This wing must carry a 33 g model airplane at a glide of 7 m/s or less, bring it level again after a turn, and hold two pusher motors. Take x from the centre plane, y aft of the root's leading edge and z above ground. The root sits on a cabin roof hollowed to the lower face of a wing section, up to 2.4 mm below a chord line from z 77.8 at y 0 to z 75.1 at y 62, over a 24 mm wide opening that starts at y 8. Each motor comes in a round holder, 9.1 mm across, on an axis at x ±57, z 79.8, from y 45 to 63; it pushes forward with 0.1 N, and its two 0.6 mm leads run to the cabin opening. Span may not pass 400 mm. It is flown outdoors and knocked about, and 100,000 are needed a year.

At 7 m/s and a lift coefficient of 0.7, 0.32 N needs 0.32 / (30 × 0.7) = 0.015 m². A span of 348 mm gives about 0.0198 m², which leaves room for a heavier airplane.

The wing is one piece of steam-moulded expanded polypropylene. Its edges are 3.2 mm thick over most of the span, so that the beads fill them. About 6° of dihedral a side levels it after a turn. Incidence falls from 2.5° at the root to under 1° at x 160, so the root stalls first.

The motor seats are open below and behind, and a step at the front of each takes the thrust. The seat's top would break through the plain wing, so a hump above leaves about 3 mm of foam over it. A groove 1.8 mm wide and 1 mm deep takes each pair of leads. A 24 × 8 mm key drops 4 mm into the cabin opening and places the wing for gluing.

The part in CadQuery (millimetres):

```python
"""Wing."""

import math
import cadquery as cq

SPAN = 348
DRAFT = 1.0
GLUE = 0.05  # bond line
PLATE = (0, 0.7, 0.95, 1, 1, 1, 1, 1, 1, 1, 0.95, 0.7, 0)
CREST = (0, 0.17, 0.48, 0.77, 0.96, 1, 0.92, 0.75, 0.53, 0.31, 0.14, 0.04, 0)
EDGE = 1.6  # half the plate's thickness, the least that foam beads fill
CHORD = 62
WING = [
    (0, 0, 77.8, CHORD, 75.1, 5.1, 2.4, EDGE),
    (10, 0, 77.8, CHORD, 75.1, 5.2, 2.4, EDGE),
    (17.5, 0, 78, CHORD, 75.4, 5.5, 2.9, EDGE),
    (22, 0, 78.3, CHORD, 76.1, 5.6, 2, EDGE),
    (27, 0, 78.8, CHORD, 76.8, 5.6, EDGE, EDGE),
    (35, 0, 79.7, CHORD, 77.8, 5.5, EDGE, EDGE),
    (51, 0, 81.5, CHORD, 79.8, 5.3, EDGE, EDGE),
    (67, 0, 83.3, CHORD, 81.8, 5.1, EDGE, EDGE),
    (82, 1, 85, 61.2, 83.7, 4.6, EDGE, EDGE),
    (120, 4.8, 89.4, 58.8, 88.5, 3.5, EDGE, EDGE),
    (150, 7.8, 92.9, 56.8, 92.3, 2.7, EDGE, EDGE),
    (160, 8.8, 94, 56.2, 93.5, 2.5, 1.7, 1.7),
    (165, 9.3, 94.7, 55.9, 92.7, 2.5, 1.9, 1.9),  # the rear corner droops from here
    (168.5, 9.8, 95, 55.6, 90, 2.7, 2.1, 2.1),
    (171.5, 10.6, 95, 55.2, 87.6, 2.7, 2.1, 2.1),
    (173.3, 12, 94.6, 53, 87.5, 2.1, 1.7, 1.7),
    (SPAN / 2, 14.5, 93.9, 49.5, 87.8, 1, 0.9, 0.9),
]
MOTOR_X, MOTOR_Y, MOTOR_Z = 57, CHORD, 79.8  # the face that the shaft leaves
MOTOR_D = 7
MOTOR_L = 16
HOLDER_R = 4.55
HOLDER_END = 1
HOLDER_L = MOTOR_L + HOLDER_END
SEAT_Y = 40.5  # front wall of the motor's seat
FAIRING = [(25, 1.5, 80.6, 82, 83, 2, 2, 0), (29, 3.6, 78, 81.8, 83.5, 2, 2, 0), (34, 4.7, 76, 81.5, 83.5, 2, 2, 0), (39, 5.1, 75.1, 81.3, 83.5, 2, 2, 0), (42, 5.1, 75.1, 81.2, 83.5, 2, 2, 0)]
FAIRING_BLEND = 1.5  # into the wing's lower face
HUMP = [(24, 3, 82, 83, 85, 2, 2, 0), (35, 6.5, 81.2, 82.4, 86.9, 2, 2.2, 0), (48, 8, 80.6, 81.4, 87.4, 2, 2.4, 0), (64, 8, 80, 80.5, 87.3, 2, 2.4, 0)]
CABIN_PLAN = [(12, 8), (12, 38), (9.5, 56)]
KEY_L, KEY_H = 8, 4
GROOVE_FROM, GROOVE_TO, GROOVE_W, GROOVE_DEPTH = (55, 42.3), (1, 29), 1.8, 1


def tan(degrees):
    return math.tan(math.radians(degrees))


def running_total(gaps):
    run = [0]
    for gap in gaps:
        run.append(run[-1] + gap)
    return run


def count_up_to(values, limit):
    return sum(v <= limit for v in values)


def faired(rows, step):
    """Rows at even steps, on curves that pass through the given rows and never overshoot them."""
    gaps = [math.hypot(b[0] - a[0], max(abs(v - u) for u, v in zip(a[1:5], b[1:5]))) for a, b in zip(rows, rows[1:])]
    rates = [[(v - u) / h for u, v in zip(a, b)] for a, b, h in zip(rows, rows[1:], gaps)]
    slopes = [rates[0], *([2 * p * q / (p + q) if p * q > 0 else 0 for p, q in zip(a, b)] for a, b in zip(rates, rates[1:])), rates[-1]]
    run, count, out = running_total(gaps), round(sum(gaps) / step), []
    for i in range(count + 1):
        s = run[-1] * i / count
        k = min(count_up_to(run, s), len(gaps)) - 1
        t, h = (s - run[k]) / gaps[k], gaps[k]
        out.append(tuple((1 + 2 * t) * (1 - t) ** 2 * a + t * (1 - t) ** 2 * h * p + t * t * (3 - 2 * t) * b + t * t * (t - 1) * h * q
                         for a, b, p, q in zip(rows[k], rows[k + 1], slopes[k], slopes[k + 1])))
    return out


def row_at(rows, station):
    fine = faired(rows, 0.5)
    k = min(max(count_up_to([r[0] for r in fine], station), 1), len(fine) - 1)
    t = (station - fine[k - 1][0]) / (fine[k][0] - fine[k - 1][0])
    return tuple(a + (b - a) * t for a, b in zip(fine[k - 1], fine[k]))


def bulkhead(y, half, keel, mid, crown, below, above, tumble):
    """A section of the fairing or the hump: two sides from keel to crown, each leaving the centre plane with draft."""
    fine = []
    for k in range(401):
        turn = math.pi * (k / 400 - 0.5)
        high, power, lean = (crown - mid, above, tumble) if k > 200 else (keel - mid, below, 0)
        rise, out = abs(math.sin(turn)) ** (2 / power), max(math.cos(turn), 0) ** (2 / power) * (0 < k < 400)
        x = (half - tan(lean) * high * rise ** 1.5) * out
        fine.append((x, mid + (high - math.copysign(tan(DRAFT) * x, high)) * rise))
    run = running_total([math.dist(a, b) for a, b in zip(fine, fine[1:])])
    points = [fine[0]]
    for k in range(1, 16):
        s = run[-1] * k / 16
        i = count_up_to(run, s) - 1
        points.append([a + (b - a) * (s - run[i]) / (run[i + 1] - run[i]) for a, b in zip(fine[i], fine[i + 1])])
    points.append(fine[-1])
    sides = []
    for side in (1, -1):
        tangents = [cq.Vector(way * side, 0, tan(1.5 * DRAFT)) * (run[-1] / 16) for way in (1, -1)]
        sides.append(cq.Edge.makeSpline([cq.Vector(side * x, y, z) for x, z in points], tangents,
                                        parameters=list(range(17)), scale=False))
    return cq.Wire.assembleEdges(sides)


def profile(height, edge=EDGE):
    """Heights over the chord of one side of a section."""
    plate = math.copysign(min(abs(height), edge), height)
    return [plate * p + (height - plate) * c for p, c in zip(PLATE, CREST)]


def skin_line(row, height):
    """One side of a section, from the leading to the trailing edge."""
    x, y0, z0, y1, z1 = row[:5]
    along, over = [(1 - math.cos(math.pi * k / 12)) / 2 for k in range(13)], profile(height, *row[7:])
    points = [cq.Vector(x, y0 + (y1 - y0) * u, z0 + (z1 - z0) * u + h) for u, h in zip(along, over)]
    tangents = [cq.Vector(0, 0, 1.2 * over[1]), cq.Vector(0, 0, -1.2 * over[-2])]
    return cq.Edge.makeSpline(points, tangents, parameters=list(range(13)), scale=False)


def panel(rows, step):
    """The wing's panel, along X."""
    return cq.Solid.makeLoft([cq.Wire.assembleEdges([skin_line(r, r[5]), skin_line(r, -r[6])]) for r in faired(rows, step)])


def pod(rows, step, end_y, end_z, lean):
    """The fairing or the hump, along Y, up to a leaning end face."""
    end = cq.Plane(origin=(MOTOR_X, end_y, end_z), xDir=(1, 0, 0), normal=(0, -1, tan(lean)))
    body = cq.Workplane(obj=cq.Solid.makeLoft([bulkhead(*r) for r in faired(rows, step)]))
    return body.translate((MOTOR_X, 0, 0)).intersect(cq.Workplane(end).rect(100, 100).extrude(100))


def underside(x, y):
    """Height of the wing's lower face."""
    _, y0, z0, y1, z1, _, down, edge = row_at(WING, abs(x))
    u = (y - y0) / (y1 - y0)
    k, part = divmod(math.acos(1 - 2 * u) * 12 / math.pi, 1)
    a, b = profile(down, edge)[int(k):int(k) + 2]
    return z0 + (z1 - z0) * u - a - (b - a) * part


def groove_point(x):
    (x0, y0), (x1, y1) = GROOVE_FROM, GROOVE_TO
    y = y0 + (y1 - y0) * (x - x0) / (x1 - x0)
    return cq.Vector(x, y, underside(x, y))


def lead_groove():
    """Takes one motor's two leads."""
    half, stations = GROOVE_W / 2, (GROOVE_TO[0], 10, 17.5, 22, 27, 40, GROOVE_FROM[0])
    notch = [(0, -half - 0.3, -7), (0, half + 0.3, -7), (0, half, GROOVE_DEPTH), (0, -half, GROOVE_DEPTH)]
    sections = []
    for x in stations:
        point = groove_point(x)
        sections.append(cq.Wire.makePolygon([point + cq.Vector(*corner) for corner in notch], close=True))
    return cq.Solid.makeLoft(sections, True)


def motor_seat():
    """Open below and behind; the step at the holder's front takes the thrust, and the leads turn ahead of it"""
    seat = cq.Workplane()
    for r, y in ((MOTOR_D / 2 + 0.2, SEAT_Y), (HOLDER_R + GLUE, MOTOR_Y - HOLDER_L - GLUE)):
        outline = (
            cq.Workplane(cq.Plane(origin=(MOTOR_X, y, MOTOR_Z), xDir=(1, 0, 0), normal=(0, -1, tan(DRAFT))))
            .moveTo(-r, 0)
            .lineTo(-r - 0.3, -9)
            .lineTo(r + 0.3, -9)
            .lineTo(r, 0)
            .threePointArc((0, r), (-r, 0))
            .close()
        )
        bore = cq.Solid.extrudeLinear(outline.val(), [], cq.Vector(0, MOTOR_Y + 3 - y, 0))
        seat = seat.union(cq.Workplane(obj=bore))
    return seat


def wing_half():
    def on_skin(p):
        return 0 < p.y < SEAT_Y - 1 and abs(p.x - MOTOR_X) < 2 * HOLDER_R and abs(p.z - underside(p.x, p.y)) < 0.15

    half = cq.Workplane(obj=panel(WING, 3)).union(pod(FAIRING, 2, SEAT_Y - 0.2, MOTOR_Z, 4))
    half = (
        half.edges()
        .filter(lambda edge: on_skin(edge.positionAt(0.4)) and on_skin(edge.positionAt(0.6)))
        .fillet(FAIRING_BLEND)
    )
    return (
        half.union(pod(HUMP, 3, CHORD - 0.4, 80, -4))
        .cut(motor_seat())
        .cut(cq.Workplane(obj=lead_groove()))
    )


half_width, front = CABIN_PLAN[0]
roof = underside(0, front + KEY_L / 2)
# key in the cabin's mouth
key = (
    cq.Workplane("XY", origin=(0, front + KEY_L / 2, roof + 1.5))
    .placeSketch(cq.Sketch().rect(2 * half_width, KEY_L).vertices().fillet(3))
    .extrude(-KEY_H - 1.5, taper=2 * DRAFT)
)

result = wing_half().mirror("YZ", union=True).union(key)
```
